The lift motor of a wafer load port opener stands in an aluminium housing, 1 mm behind a wall 8 mm thick, and is reached from the aisle through an opening 78 mm wide and 44 mm high with 6.5 mm corner radii. We need 300 removable covers a year for that opening, each lying on the wall's flat outer face, which is free for 68 mm to the left of the opening's centre and 42 mm above it. The cover bears only the 2 Pa by which the air inside exceeds the room's, at 5 to 30 °C, and neither it nor its fasteners may reach the motor.

The load is next to nothing: 2 Pa × 0.078 m × 0.044 m = 0.007 N. The cover only has to stay flat and come off easily, so it is a plain rectangle of 1.5 mm 5052-H32 sheet. Laser cutting makes the outline and holes in one go, with no bend and no tool to pay for at 300 a year.

At 100 × 60 mm it laps the wall by 11 mm at each side and 8 mm above and below. That leaves room for a 3.4 mm hole in each corner, 5 mm from both edges, where an M3 screw finds solid wall beside the opening. A screw 6 mm long goes 4.5 mm into the 8 mm wall, so it ends 3.5 mm short of the wall's inner face. The corners are rounded to 2 mm.

CAD program (CadQuery, mm):

```python
"""Motor hatch."""

import cadquery as cq

SHEET_T = 1.5
HATCH_W = 100
HATCH_H = 60
CLEARANCE = {2: 2.4, 3: 3.4, 4: 4.5, 5: 5.5, 6: 6.6, 8: 9}

result = (
    cq.Workplane("XZ")
    .rect(HATCH_W, HATCH_H)
    .extrude(SHEET_T)
    .edges("|Y")
    .fillet(2)
    .faces("<Y")
    .workplane(origin=(0, 0, 0))
    .rarray(2 * 45, 2 * 25, 2, 2)
    .hole(CLEARANCE[3])
)
```
